This is the gripping face of a robot fingertip. It passes pressure to a touch film and must not slip on tools. Datum: the flat seat, v up the finger from the seat's lower edge, u across.

The film is 9.6 × 14.4 × 0.4 mm with corners of 1.5 mm radius, centred on u, from v 0.4 to 14.8. A lead 0.6 mm thick leaves it downward at u 0. Around the film the fingertip's hard cap ends at the seat. There its outline is about 14.4 mm wide at v 1, 14.7 at v 7, 13.9 at v 13 and 11.9 at v 17, and it closes near v 19.6.

When the finger curls, the next segment folds up to a plane that crosses the seat at v −0.6 and leans 21° toward the tip. Nothing may pass that plane.

Load: 20 N on the face. Dry rooms, bonded in place, 500 a year.

The pad has to be soft, grip well and spread a point load over the film's cells, so I mould it in NBR. Over the film's area, 20 N is a mean pressure of 20 / 136 mm² = 0.15 MPa.

The flat back is the bonding face. A pocket 0.4 mm deep, 0.1 mm larger than the film all round, lets the rubber meet both the film and the seat around it. A groove 1.2 mm wide and 0.7 mm deep lets the lead out without pinching it.

The outside carries on the cap's surface, so no edge catches on an object. The pad is about 3 mm thick in the middle and runs out thin at the tip. Its lower end starts at v −0.3 and leans 25°, which keeps it clear of the folding segment at 21°. There are no undercuts, so it comes straight out of a simple mould.

The part in CadQuery (millimetres):

```python
"""Tip pad.

The origin is on the fingertip's hinge: x across, y toward the finger's back, z along the finger.
The brief's datum, the seat's lower edge, lies at y -8.3, z 8; u is x, and v leans 20 degrees from z toward the back.
"""

import math
import cadquery as cq

TIP = 27
TIP_VEE = 41
SEAT, SEAT_TILT = (-8.3, 8), 20  # y and z of the seat's lower edge, and the seat's lean in degrees
SENSOR = (9.6, 14.4, 0.4)
TIP_SKIN = [(-1, 8, -10.4, 7, 5, 3.5), (9, 8, -10.6, 7, 5.5, 4), (15, 7.9, -9.2, 7, 6, 4.2), (20, 7.7, -7, 7, 6, 4.2),
            (24, 7.1, -4.4, 6.9, 5.2, 4), (26.2, 5.8, -2, 6.3, 3.6, 3.2), (TIP, 3.8, -0.2, 5, 2, 2)]
TOUCH_WIRE = 0.6


def section(z, half, front, back, front_r, back_r, count=24):
    """A rounded oblong at height z, as one smooth curve on each side."""
    runs = [half - front_r, math.pi / 2 * front_r, back - front - front_r - back_r, math.pi / 2 * back_r, half - back_r]
    spots = [
        lambda s: (s, front),
        lambda s: (half - front_r + front_r * math.sin(s / front_r), front + front_r - front_r * math.cos(s / front_r)),
        lambda s: (half, front + front_r + s),
        lambda s: (half - back_r + back_r * math.cos(s / back_r), back - back_r + back_r * math.sin(s / back_r)),
        lambda s: (half - back_r - s, back),
    ]
    step, points = sum(runs) / count, []
    for i in range(count + 1):
        s, k = i * step, 0
        while k < 4 and s > runs[k]:
            s, k = s - runs[k], k + 1
        points.append(spots[k](s))
    edges = []
    for side in (1, -1):
        edges.append(cq.Edge.makeSpline(
            [cq.Vector(side * x, y, z) for x, y in points[::side]],
            tangents=[cq.Vector(step * side, 0, 0), cq.Vector(-step * side, 0, 0)],
            parameters=list(range(count + 1)),
            scale=False,
        ))
    return cq.Wire.assembleEdges(edges)


def skin(rows, count=26):
    """A smooth body through rows, resampled at even steps on curves that never overshoot."""
    steps = [math.hypot(b[0] - a[0], max(abs(v - u) for u, v in zip(a[1:4], b[1:4]))) for a, b in zip(rows, rows[1:])]
    rates = [[(v - u) / h for u, v in zip(a, b)] for a, b, h in zip(rows, rows[1:], steps)]
    slopes = [rates[0], *([2 * p * q / (p + q) if p * q > 0 else 0 for p, q in zip(a, b)] for a, b in zip(rates, rates[1:])), rates[-1]]
    sections = []
    for i in range(count):
        s, k = i * sum(steps) / (count - 1), 0
        while k < len(steps) - 1 and s > steps[k]:
            s, k = s - steps[k], k + 1
        t, h = s / steps[k], steps[k]
        z, half, front, back, front_r, back_r = (
            (1 + 2 * t) * (1 - t) ** 2 * a + t * (1 - t) ** 2 * h * p + t * t * (3 - 2 * t) * b + t * t * (t - 1) * h * q
            for a, b, p, q in zip(rows[k], rows[k + 1], slopes[k], slopes[k + 1])
        )
        fit = min(1, (back - front - 0.6) / (front_r + back_r))
        sections.append(section(z, half, front, back, *(min(r * fit, half - 0.3) for r in (front_r, back_r))))
    return cq.Solid.makeLoft(sections)


tilt = math.radians(SEAT_TILT)
seat_plane = cq.Plane(origin=(0, *SEAT), xDir=(1, 0, 0), normal=(0, -math.cos(tilt), math.sin(tilt)))

vee = math.radians(TIP_VEE + 4)
vee_plane = cq.Plane(origin=(0, SEAT[0], SEAT[1] - 0.4), xDir=(1, 0, 0), normal=(0, math.sin(vee), math.cos(vee)))

tip_pad_outside = (
    cq.Workplane(obj=skin(TIP_SKIN, count=14))
    .intersect(cq.Workplane(seat_plane).rect(100, 100).extrude(60))
    .intersect(cq.Workplane(vee_plane).rect(100, 100).extrude(60))
)

more = 0.1
sensor_film = (
    cq.Workplane(seat_plane)
    .center(0, 0.4 + SENSOR[1] / 2)
    .placeSketch(cq.Sketch().rect(SENSOR[0] + 2 * more, SENSOR[1] + 2 * more).vertices().fillet(1.5))
    .extrude(SENSOR[2])
)

# way for the lead
lead_way = cq.Workplane(seat_plane).center(0, -0.5).rect(2 * TOUCH_WIRE, 3).extrude(TOUCH_WIRE + 0.1)

result = tip_pad_outside.cut(sensor_film).cut(lead_way)
```
